A palletizing robot stands on a cross-shaped floor frame. This piece carries one arm of the cross sideways, out to a foot.

Requirements, measured from the robot's centre:
- The inner end meets the flat side of a frame rail, 250 mm out.
- The outer end forms a flush corner with a 60 mm square cross tube, whose outer face is 570 mm out.
- The foot's centre is under the piece, 540 mm out, and pushes up with 2.5 kN at worst.
- Top and bottom are level with the 60 mm high frame.
- No open end may collect board dust.
- 240 a year.

The foot pushes up 290 mm beyond the rail, so the piece is a short cantilever: 2.5 kN x 290 mm = 725 N m. A 60 x 60 x 4 square tube in S235 has a section modulus of about 14,500 mm³, which gives 50 MPa. It also matches the height of its neighbours without packing.

The tube is sawn to 320 mm, the distance from 250 to 570. The inner end is square, to butt on the rail's side. The outer end is mitred at 45 degrees, so the cross tube closes it and the weld runs round a flush corner. Both ends are shut once welded, and no caps are needed. Two saw cuts make the whole piece, and the symmetrical section lets the same piece serve all four corners when turned over.

CAD program (OpenSCAD, mm):

```openscad
// Outrigger. z = 0 is the mitred outer end, 570 mm out from the robot's centre; z runs inward to the frame rail.

$fn = 96;

TUBE = 60;
TUBE_WALL = 4;
TUBE_R = 8;
FRAME_HALF = 250;
OUTRIGGER_END = 570;
LENGTH = OUTRIGGER_END - FRAME_HALF;
eps = 0.1;

module rounded_rectangle(w, h, r) {
    offset(r = r) square([w - 2 * r, h - 2 * r], center = true);
}

module box_tube(w, h, wall, r, length) {
    linear_extrude(length) difference() {
        rounded_rectangle(w, h, r);
        rounded_rectangle(w - 2 * wall, h - 2 * wall, r - wall);
    }
}

// Cuts the tube's outer end at 45 degrees; the long side is -x.
module mitre() {
    e = 2 * eps;
    rotate([90, 0, 0])
        linear_extrude(2 * TUBE, center = true)
            polygon([
                [-TUBE / 2 - e, -e],
                [TUBE / 2 + e, -e],
                [TUBE / 2 + e, TUBE + e]
            ]);
}

difference() {
    // starts eps low, so that the mitre alone forms the outer end
    translate([0, 0, -eps])
        box_tube(TUBE, TUBE, TUBE_WALL, TUBE_R, LENGTH + eps);
    mitre();
}
```
